Between the winding of a robot's kicking solenoid and its steel jacket we need insulation for 380 V pulses. The coil's end flanges are 76 mm across and the winding 74.5 mm. The jacket has an inside radius of 40 mm, is 2 mm thick and has a 20° opening along its whole length. Steel plates close both ends, 115 mm apart. Two leads of 3.5 mm leave the winding radially through the opening, centred 102 and 107 mm from the rear plate, and they already stand out when this part goes on from the rear. Nobody may be able to touch the winding through the opening. The coil can warm to about 65 °C in a match, and three are needed a year.

The room between flange and jacket is 2 mm in radius. A tube of 76.4 mm bore and 79.6 mm outside leaves 0.2 mm on each side and a 1.6 mm wall, ample for 380 V. At 114.6 mm long it stays 0.4 mm short of the end plates, so they clamp on the coil and not on the sleeve.

A rib 13 mm wide fills the jacket's opening, which is 13.9 mm across at its inside, and stands 1 mm proud of the jacket. The leads lie in a slot 4 mm wide and 17 mm long. It is open at the front end, so the sleeve slides on past them.

Three a year suits printing. PETG stays firm at 65 °C, though without much to spare. It is printed solid, standing on the end without the slot, so it needs no support.

The part in CadQuery (millimetres):

```python
"""Coil sleeve. Insulates the winding from the jacket; its rib shuts the jacket's gap, but for a slot that the leads lie in."""

import cadquery as cq

WINDING_L = 105
FLANGE_T = 5
FLANGE_D = 76
COIL_L = WINDING_L + 2 * FLANGE_T
JACKET_R = 40
SLEEVE_BORE, SLEEVE_D, SLEEVE_L, SLEEVE_RIB, SLEEVE_SLOT = FLANGE_D + 0.4, 2 * JACKET_R - 0.4, COIL_L - 0.4, (13, 3), (4, 17)

rib = cq.Workplane("XY").box(SLEEVE_RIB[0], JACKET_R + SLEEVE_RIB[1], SLEEVE_L, centered=(True, False, False))
bore = cq.Workplane("XY").circle(SLEEVE_BORE / 2).extrude(SLEEVE_L)
slot = (
    cq.Workplane("XZ", origin=(0, 0, SLEEVE_L))
    .slot2D(2 * SLEEVE_SLOT[1], SLEEVE_SLOT[0], 90)
    .extrude(-SLEEVE_D)
)

sleeve = (
    cq.Workplane("XY")
    .circle(SLEEVE_D / 2)
    .extrude(SLEEVE_L)
    .union(rib)
    .cut(bore)
    .cut(slot)
)

result = sleeve
```
